The hand squeezes this handle to lock a pair of pliers, with up to 450 N, and the handle is also one bar of the locking toggle. Its datum is the pivot on the moving jaw (6.85 mm shank, jaw 6.2 mm thick), with y pointing away from the hand and x toward the fixed handle; a 5 mm link turns on a 6.35 mm pivot at (17.2, −37.5), and a 5 mm release lever on a 2.85 mm pivot at (17, −65). The first two pivots press toward each other with 19.4 kN at the proof load. The link's nose, 13.15 mm from its pivot, must stop on the handle's back when the link has folded 75 degrees, the lever's knuckle rests on the back at (10.4, −110), and beyond y = −119 the lever wears a sleeve 7 mm thick. Users have wet, oily hands, and 200,000 are made a year.

Pieces of three thicknesses lie inside this handle, and its back has to stop two of them. An open trough does both. It is pressed from 1.8 mm C45 sheet, pierced after forming so that the holes line up, then hardened and nickel plated.

Inside, the trough is 6.6 mm wide at the jaw. It is pinched to 5.4 mm to guide link and lever with 0.2 mm a side, then flares to 8.4 mm for the sleeve. The widths blend smoothly, which suits pressing. The back is rounded and gently curved for the palm.

At the proof load the link's pivot bears on the walls with 19,400 / (2 × 1.8 × 6.35) = 850 MPa, which is why the sheet is hardened. With 450 N acting about 130 mm from the datum, the two walls, some 15 mm deep near the lever's pivot, bend at about 200 MPa.

The part in FreeCAD (millimetres):

```python
"""Moving handle."""

from math import pi, sin, tan

import FreeCAD as App
import Part
from FreeCAD import Vector

HANDLE_PIVOT = (-45, 149)
LINK_PIVOT = (-27.8, 111.5)
LEVER_PIVOT = (-28, 84)
MOVING_SHEET = 1.8
INSIDE_W = 6.6
TROUGH_OPEN = -45
WAIST_W, FLARE_W = 5.4, 8.4  # inside the moving handle: pinched to guide link and lever, flared for the sleeve
JAW_RIVET, RIVET, SMALL_RIVET = (6.85, 7, 8.2, 2.2), (6.35, 6.5, 8.2, 2.2), (2.85, 3, 4.8, 1.4)
MOVING_BACK = [(-23, 8, 0), (-8.4, -8.1, 8), (8, -55, 170), (8, -122, 170), (0.7, -154, 0)]
MOVING_SIDE = [(-10, -15, 0), (-10, -155, 0), (7.5, -147, 8), (11, -140.5, 15), (16.7, -119, 150), (24.4, -60, 250), (24.4, -33.5, 30),
               (4.3, 7.2, 6.8), (-9.6, 7.2, 6.8), (-4.7, -8.2, 3)]
MOVING_INSIDE = [(20, INSIDE_W), (-14, INSIDE_W), (-27, WAIST_W), (-85, WAIST_W), (-115, FLARE_W), (-160, FLARE_W)]  # y, width


def within(place, point):
    """A point of the linkage in the coordinates of the piece at that place."""
    return point[0] - place[0], point[1] - place[1]


def rounded(corners):
    """A line from the first corner to the last, each corner between (x, y, radius) rounded."""
    points = [Vector(x, y, 0) for x, y, _ in corners]
    edges = []
    last = points[0]
    for before, corner, after, (_, _, radius) in zip(points, points[1:], points[2:], corners[1:]):
        if radius == 0:
            edges.append(Part.LineSegment(last, corner).toShape())
            last = corner
            continue
        u, v = (before - corner).normalize(), (after - corner).normalize()
        half = u.getAngle(v) / 2
        start, end = corner + u * (radius / tan(half)), corner + v * (radius / tan(half))
        middle = corner + (u + v).normalize() * (radius / sin(half) - radius)
        edges.append(Part.LineSegment(last, start).toShape())
        edges.append(Part.Arc(start, middle, end).toShape())
        last = end
    edges.append(Part.LineSegment(last, points[-1]).toShape())
    return Part.Wire(edges)


def eased(first, last):
    """(y, size) at even steps between two, the size blending smoothly from the one to the other."""
    return [(first[0] + (last[0] - first[0]) * i / 6, first[1] + (last[1] - first[1]) * sin(i * pi / 12) ** 2) for i in range(7)]


def moving_trough(inside, inset):
    """A trough of one width along the moving handle's back."""
    width = inside + 2 * MOVING_SHEET
    start, towards = [Vector(x, y, 0) for x, y, _ in MOVING_BACK[:2]]
    along = (towards - start).normalize()
    across = along.cross(Vector(0, 0, 1))
    radius = width / 2 - inset
    far, near = TROUGH_OPEN + inset, -inset

    def at(x, z):
        return start + across * x + Vector(0, 0, z)

    slot = Part.Wire([
        Part.LineSegment(at(far + radius, -radius), at(near - radius, -radius)).toShape(),
        Part.Arc(at(near - radius, -radius), at(near, 0), at(near - radius, radius)).toShape(),
        Part.LineSegment(at(near - radius, radius), at(far + radius, radius)).toShape(),
        Part.Arc(at(far + radius, radius), at(far, 0), at(far + radius, -radius)).toShape(),
    ])
    return rounded(MOVING_BACK).makePipeShell([slot], True, False).removeSplitter()


def trough_section(y, inside, inset):
    """The outline of a trough where it crosses that y."""
    corners = [(-250, -250), (250, -250), (250, 250), (-250, 250), (-250, -250)]
    plane = Part.Face(Part.makePolygon([Vector(x, y, z) for x, z in corners]))
    return moving_trough(inside, inset).common(plane).Faces[0].OuterWire


def moving_form(inset):
    """The moving handle as a solid: its outside at inset 0, its inside at inset MOVING_SHEET."""
    pieces = []
    for top, bottom in zip(MOVING_INSIDE, MOVING_INSIDE[1:]):
        if top[1] == bottom[1]:
            slab = Part.makeBox(500, top[0] - bottom[0], 100, Vector(-250, bottom[0], -50))
            piece = moving_trough(top[1], inset).common(slab)
        else:
            sections = [trough_section(y, inside, inset) for y, inside in eased(top, bottom)]
            piece = Part.makeLoft(sections, True, False, False, 8)
        pieces.append(piece)
    form = pieces[0]
    for piece in pieces[1:]:
        form = form.fuse(piece)
    return form


side = Part.Face(rounded(MOVING_SIDE + MOVING_SIDE[:1]))
side = side.translated(Vector(0, 0, -FLARE_W)).extrude(Vector(0, 0, 2 * FLARE_W))

holes = [
    Part.makeCylinder(rivet[1] / 2, 4 * FLARE_W, Vector(x, y, -2 * FLARE_W))
    for rivet, (x, y) in (
        (JAW_RIVET, (0, 0)),
        (RIVET, within(HANDLE_PIVOT, LINK_PIVOT)),
        (SMALL_RIVET, within(HANDLE_PIVOT, LEVER_PIVOT)),
    )
]

handle = moving_form(0).cut(moving_form(MOVING_SHEET)).common(side)
for hole in holes:
    handle = handle.cut(hole)

result = handle
Part.show(result)
```
